Coolant leaves a welded steel sump through a hose of 20 mm bore, and we need the fitting between them.

The sump's floor is 3 mm thick and has a 27 mm hole. Below it there is ample room. Nothing may stand up above the floor inside, or coolant would collect behind it. With the sump full, 272 mm deep, at least 10 litres a minute must run out. The hose starts straight down and is held by a clamp. The joint to the floor has to stay tight for good. One per machine, so six a year.

I turn it in one piece from S235 bar, which welds to the sump without trouble.

A 26.8 mm spigot fills the hole and ends flush with the floor's inside, so no rim holds coolant back. Below it a collar, 36 mm wide and 5 mm thick, lies against the floor. It sets the height and gives the sealing weld an edge.

The tail is 20 mm in diameter and 40 mm long, with room for the hose and its clamp. It is smooth, so the clamp alone must hold the hose.

The bore is 15 mm. Under 272 mm of coolant the speed is √(2 × 9.81 × 0.272) = 2.3 m/s. With an outflow factor of 0.6, about 15 litres a minute pass.

The model, in FreeCAD:

```python
"""Drain nipple."""

import FreeCAD as App
import Part
from FreeCAD import Vector

TRAY_T = 3


def turned(profile):
    """(diameter, z) revolved about z."""
    points = [Vector(d / 2, 0, z) for d, z in profile]
    face = Part.Face(Part.makePolygon(points + points[:1]))
    return face.revolve(Vector(0, 0, 0), Vector(0, 0, 1), 360)


def make_drain_nipple():
    return turned([(15, TRAY_T), (26.8, TRAY_T), (26.8, 0), (36, 0), (36, -5), (20, -5), (20, -45), (15, -45)])


result = make_drain_nipple()
Part.show(result)
```
